A walking robot has two servos crossed at each hip and ankle. This part joins them rigidly.

- Datum: the upper servo's axis, which runs left to right. The lower servo's axis runs front to back, 62 mm below.
- Both servos are 54 mm square and about 108 mm long, centred over each other. Their long edges have 3 mm chamfers.
- Each facing side has eight M4 threads, 7.5 mm deep, at ±18 and ±40 mm along that servo and ±17 mm across it.
- Each servo gives up to 50 N m about its own axis. A hard landing adds 770 N upward.
- The servos must sit square to each other without a fixture, and come off with hand tools.
- Use is indoors and dry.
- 20 are needed a year.

The cases leave 62 - 27 - 27 = 8 mm between them, so the plate is 8 mm thick. A cross shape follows the two servos. Each one's screws sit at the ends of its own arms, clear of the other case, so a driver reaches them.

The hard case is a servo's torque about its own axis, where the screw rows are only 34 mm apart: 50 / 0.034 = 1,470 N, or 735 N on each M4. I choose 7075, milled from plate. Heads are sunk 4 mm, so M4 x 10 screws enter the case by 6 mm.

Two ledges on each face square the servos, with 0.04 mm clearance a side. They are 4.5 mm high, because the case's chamfer takes the first 3 mm. A 46 mm centre hole and a notch in each arm's end take out metal between the screws. The part is tumbled and anodised.

The model, in CadQuery:

```python
"""Cross plate. Joins a pitch servo above to a roll servo below, at hip and ankle."""

import cadquery as cq

STACK = 62  # pitch axis to roll axis, at hip and ankle
CLEAR = {2.5: 2.9, 3: 3.4, 4: 4.5, 5: 5.5}  # ISO 273 medium
HEAD_ROOM = {3: 6.5, 4: 8, 5: 10}  # ISO 4762 heads
SLIP = 0.04  # between a servo's side and each ledge
BIG = 27
ACROSS = 17
FAR = 40
CROSS_ARM, CROSS_W, LEDGE_W, LEDGE_H = 47, 24, 3, 4.5
BOTH = (1, -1)

top, foot = -BIG, BIG - STACK
thick = top - foot
lower = cq.Workplane("XY", origin=(0, 0, foot))
upper = cq.Workplane("XY", origin=(0, 0, top))
underside = cq.Workplane(cq.Plane(origin=(0, 0, foot), xDir=(1, 0, 0), normal=(0, 0, -1)))

part = (
    lower.rect(2 * CROSS_ARM, 2 * CROSS_W)
    .extrude(thick)
    .union(lower.rect(2 * CROSS_W, 2 * CROSS_ARM).extrude(thick))
    .edges("|Z and (>X or <X or >Y or <Y)")
    .fillet(4)
    .edges("|Z")
    .edges(cq.selectors.BoxSelector((-CROSS_W - 1, -CROSS_W - 1, foot - 1), (CROSS_W + 1, CROSS_W + 1, top + 1)))
    .fillet(5)
)
part = part.cut(lower.circle(46 / 2).extrude(thick))

notches = (
    lower.polarArray(CROSS_ARM, 0, 360, 4)
    .box(26, 20, thick, centered=(True, True, False))
    .edges("|Z")
    .fillet(5)
)
part = part.cut(notches)

# each servo drops between two ledges, which square it
middle = BIG + (SLIP + LEDGE_W) / 2
length, width = 2 * (CROSS_W - 5), LEDGE_W - SLIP
part = part.union(upper.pushPoints([(0, s * middle) for s in BOTH]).rect(length, width).extrude(LEDGE_H))
part = part.union(lower.pushPoints([(s * middle, 0) for s in BOTH]).rect(width, length).extrude(-LEDGE_H))

result = (
    part.copyWorkplane(underside)
    .rarray(2 * FAR, 2 * ACROSS, 2, 2)
    .cboreHole(CLEAR[4], HEAD_ROOM[4], 4, thick)
    .copyWorkplane(upper)
    .rarray(2 * ACROSS, 2 * FAR, 2, 2)
    .cboreHole(CLEAR[4], HEAD_ROOM[4], 4, thick)
)
```
